Carries two tanks (304 N of water) and a fan above a robot's battery. Datum: centre x = 0, floor z = 0, y rearward.

- Tank pads, twelve, 35 x 35: z = 322, at (60, -60), (135, -65), (60, 70), (160, 70), (88, 195), (140, 195), (-60, -60), (-135, -65), (-60, 70), (-160, 20), (-55, 195), (-160, 195).
- Posts: inner faces x = ±208, y = -100, 140; M5 at z = 302, 282.
- Pillars, M5: (-35, -84.5), (35, 118.5), z = 319.
- Pipes, 52 mm clear: (-150, 140), (-62, 140), (46, 160), (-110, 186), (-168, 80); 29 mm: (110, 150), (176, 180), (±172, -60).
- Fan: three M4, radius 58 about (-125, -170), at 10, 130, 250 degrees.
- Lifts below, 300 N: M5 at x = 21, y = -110, -90, 198, 218.
- Lidar: M4, (±15, -172). Hose clip: M5, (-168, -8).
- Cables: 26 x 64 at (-40, -165), 144 x 64 at (110, -165).
- Front cover, y = -242: 10 mm holes, x = ±50, ±120, z = 303; sensors, M4, x = ±77, ±93, z = 302.
- Rear cover, y = 240: M4, x = ±140, z = 302.
- Battery leaves sideways, y = -78 to 112, below z = 303.
- 1,500 yearly.

Many holes in one flat plane, and fixings on all four sides, call for a laser-cut sheet with four bent flanges. I take 3 mm aluminium 5052-H32. It bends well, resists spilt water and weighs about 1.6 kg, where steel of that thickness would weigh nearly three times as much.

The flanges are both stiffeners and joints. Front and rear ones are 32 mm deep and hold the covers. The side ones are 50 mm deep, so that two bolts above each other at every post stop the shelf from rocking. Between y = -86 and 120 they are cut back to z = 306, 3 mm above the battery's path.

That cut weakens the long sides. The two pillars hold up the middle, but the tanks press 55 to 160 mm to each side of it, so the long sides carry a share. Even if all 167 N of water in the fuller tank pressed midway between two posts, 240 mm apart, the moment would be 167 x 240 / 4 = 10,020 N mm. The 16 mm of flange left there, 3 x 16² / 6 = 128 mm³, would see 78 MPa, about half of the 160 MPa at which this sheet may yield.

Pressed-in nuts serve the post bolts and the rear cover's screws, so nobody has to hold a nut behind the flange. Corners between the flanges are left open, so each bend is free of the next.

CAD program (FreeCAD, mm):

```python
"""Shelf."""

import math
import FreeCAD as App
import Part
from FreeCAD import Vector

FAR = 800  # beyond the product
T, BEND_R = 3, 3.5  # sheet of the frame and its inside bend radius
CHASSIS_Z = 160  # underside
DECK_TOP = CHASSIS_Z + T
POST_W = 25
POST_X = 220.5
POST_YS = (-100, 140)
POST_IN = POST_X - POST_W / 2
POST_OUT = POST_X + POST_W / 2
SHELF_Z, SHELF_FRONT, SHELF_REAR = 319, -242, 240
SHELF_TOP = SHELF_Z + T
TOP_REAR = 232
CATCH_D = 10
FRONT_CATCHES = [(x, SHELF_FRONT, SHELF_Z - 16) for x in (-120, -50, 50, 120)]
COVER_SEATS = [(x, y, z) for x in (-140, 140) for y, z in ((SHELF_REAR, SHELF_Z - 17), (TOP_REAR, 578))]
DOCK_Y, DOCK_Z = 254, 215  # the wells in the rear cover that hold the dock's contacts and ports
DRAIN_PORT = (-110, DOCK_Y, DOCK_Z)
FILL_PORT = (110, DOCK_Y, DOCK_Z)


def mirrored(points):
    return [(-x, y, z) for x, y, z in points]


X, Y, Z = Vector(1, 0, 0), Vector(0, 1, 0), Vector(0, 0, 1)


def outline(points, place):
    """A face through (u, v) corners, which place sets in space; (u, v, r) is rounded."""
    corners = [place(p[0], p[1]) for p in points]
    ends, arcs = [], []
    for i, p in enumerate(points):
        corner = corners[i]
        if len(p) < 3:
            ends.append((corner, corner))
            arcs.append(None)
            continue
        r = p[2]
        a = (corners[i - 1] - corner).normalize()
        b = (corners[(i + 1) % len(corners)] - corner).normalize()
        half = a.getAngle(b) / 2
        start = corner + a * (r / math.tan(half))
        end = corner + b * (r / math.tan(half))
        middle = corner + (a + b).normalize() * (r / math.sin(half) - r)
        ends.append((start, end))
        arcs.append(Part.Arc(start, middle, end).toShape())
    edges = []
    for i, arc in enumerate(arcs):
        start, end = ends[i - 1][1], ends[i][0]
        if (end - start).Length > 1e-6:  # two roundings may meet with no straight between them
            edges.append(Part.LineSegment(start, end).toShape())
        if arc:
            edges.append(arc)
    return Part.Face(Part.Wire(edges))


def across(points, x0=-FAR, x1=FAR):
    """The prism along x of a (y, z) outline."""
    return outline(points, lambda y, z: Vector(x0, y, z)).extrude(X * (x1 - x0))


def along(points, y0=-FAR, y1=FAR):
    """The prism along y of an (x, z) outline."""
    return outline(points, lambda x, z: Vector(x, y0, z)).extrude(Y * (y1 - y0))


def upright(points, z0, z1):
    """The prism along z of an (x, y) outline."""
    return outline(points, lambda x, y: Vector(x, y, z0)).extrude(Z * (z1 - z0))


def symmetric(half):
    """An outline from its half on the + side."""
    return [*half, *[(-p[0], *p[1:]) for p in half[::-1]]]


def holes(points, way, d, depth=T):
    """Bores from the points along a way."""
    return [Part.makeCylinder(d / 2, depth + 2, Vector(*at) - way, way) for at in points]


def grid(xs, ys, z, at=(0, 0)):
    return [(at[0] + x, at[1] + y, z) for x in xs for y in ys]


def pair(size):
    """Both ends of a size that lies about zero."""
    return -size / 2, size / 2


def strip(line, t=T, r=BEND_R):
    """The corners of a bent sheet's section: one face follows the line, the thickness lies to its left."""
    points = [Vector(p[0], p[1], 0) for p in line]
    ways = [(b - a).normalize() for a, b in zip(points, points[1:])]
    near, far = [], []
    for p, a, b in zip(points, [ways[0], *ways], [*ways, ways[-1]]):
        q = p + Z.cross(a + b) * (t / (1 + a.dot(b)))
        turn = a.cross(b).z
        radii = ((), ()) if abs(turn) < 1e-6 else ((r + t,), (r,)) if turn > 0 else ((r,), (r + t,))
        near.append((p.x, p.y, *radii[0]))
        far.append((q.x, q.y, *radii[1]))
    return near + far[::-1]


BEND = BEND_R + T  # what a bend takes from a sheet's flat
M4 = 4.5
M5 = 5.5
CLINCH = {4: (5.4, 7.9), 5: (6.4, 8.7)}  # self-clinching nuts: hole, body
LINK_L = 118
HAT_YS = (-198, 110)
HAT_PIVOT = -20
YOKE_YS = tuple(y + HAT_PIVOT + LINK_L for y in HAT_YS)
LUG_HOLES = grid([21], pair(20), 0)
DROP_X = 85
DROP_BRACKET_HOLES = grid(pair(16), [SHELF_FRONT + T], SHELF_Z - 17)
BATTERY_L = 190
BATTERY_Y = 17
BAR_FLATS = 12  # two pillars prop the shelf and hold the battery between them
PILLARS = [(s * 35, BATTERY_Y + s * (BATTERY_L / 2 + BAR_FLATS / 2 + 0.5), DECK_TOP) for s in (-1, 1)]
PIPE_HOLE = 40
PIPES = [(-150, 140), (-62, 140)]
FITTING_HOLE, FILL_FITTING, FEED_FITTING = 18, (FILL_PORT[0], 150), (176, 180)
OVERFLOW = (46, 160)
DRAIN_FITTING = (DRAIN_PORT[0], 186)
HAND_FITTING = (-168, 80)
HOSE_CLIP = (HAND_FITTING[0], -8, SHELF_TOP)
LEVEL_SENSORS = [(-172, -60), (172, -60)]
FAN_AT = (-125, -170)
FAN_FEET = [(FAN_AT[0] + 58 * math.cos(math.radians(a)), FAN_AT[1] + 58 * math.sin(math.radians(a)), SHELF_TOP) for a in (10, 130, 250)]
LIDAR_HANGER_HOLES = grid(pair(30), [-172], SHELF_TOP)
SHELF_BOLTS = [(POST_OUT, y, z) for y in POST_YS for z in (SHELF_Z - 17, SHELF_Z - 37)]


def moved(points, x=0, y=0, z=0):
    return [(p[0] + x, p[1] + y, p[2] + z) for p in points]


DROP_BRACKET_SCREWS = [p for x in pair(2 * DROP_X) for p in moved(DROP_BRACKET_HOLES, x, -T)]
NUTS = {"Shelf": [(4, COVER_SEATS[::2], -Y, T), (5, moved(SHELF_BOLTS, -POST_W), -X, T), (5, mirrored(moved(SHELF_BOLTS, -POST_W)), X, T)]}
CHUTES = {"Shelf": [((-40, -165, SHELF_Z), 26, 64), ((110, -165, SHELF_Z), 144, 64)]}


def nut_holes(name):
    return [bore for d, points, way, t in NUTS[name] for bore in holes(points, way, CLINCH[d][0], t)]


def chutes(name):
    return [window(*at, length, width) for at, length, width in CHUTES[name]]


def window(x, y, z, length, width, r=8):
    (x0, x1), (y0, y1) = pair(length), pair(width)
    return upright([(x + x0, y + y0, r), (x + x1, y + y0, r), (x + x1, y + y1, r), (x + x0, y + y1, r)], z - 1, z + T + 1)


PILLAR_L = SHELF_Z - DECK_TOP

front, side, rear, low = SHELF_FRONT + BEND, POST_IN - BEND, SHELF_REAR - BEND, SHELF_TOP - 32
plate = upright(symmetric([(165, front, 5), (side, -205, 10), (side, 205, 10), (170, rear, 5)]), SHELF_Z, SHELF_TOP)
flanges = [across(strip([(front, SHELF_TOP), (SHELF_FRONT, SHELF_TOP), (SHELF_FRONT, low)]), *pair(300)),
           across(strip([(SHELF_REAR, low), (SHELF_REAR, SHELF_TOP), (rear, SHELF_TOP)]), *pair(310))]
for s in (-1, 1):
    flanges.append(along(strip([(s * side, SHELF_TOP), (s * POST_IN, SHELF_TOP), (s * POST_IN, low - 18)][::-s]), -135, 165))
shelf = plate.fuse(flanges).removeSplitter()

cuts = [across([(-86, 0), (-86, SHELF_TOP - 16, 5), (120, SHELF_TOP - 16, 5), (120, 0)])]  # the battery slides out under it
cuts += holes([(*p, SHELF_TOP) for p in (*PIPES, OVERFLOW, DRAIN_FITTING, HAND_FITTING)], -Z, PIPE_HOLE + 12) + holes([HOSE_CLIP], -Z, M5)
cuts += holes([(*p, SHELF_TOP) for p in (FILL_FITTING, FEED_FITTING, *LEVEL_SENSORS)], -Z, FITTING_HOLE + 11)
cuts += chutes("Shelf") + nut_holes("Shelf") + holes(FRONT_CATCHES, Y, CATCH_D) + holes(moved(PILLARS, z=PILLAR_L), Z, M5)
cuts += holes([p for y in YOKE_YS for p in moved(LUG_HOLES, 0, y, SHELF_TOP)], -Z, M5) + holes(LIDAR_HANGER_HOLES + FAN_FEET, -Z, M4)
cuts += holes(DROP_BRACKET_SCREWS, Y, M4)

result = shelf.cut(cuts).removeSplitter()
Part.show(result)
```
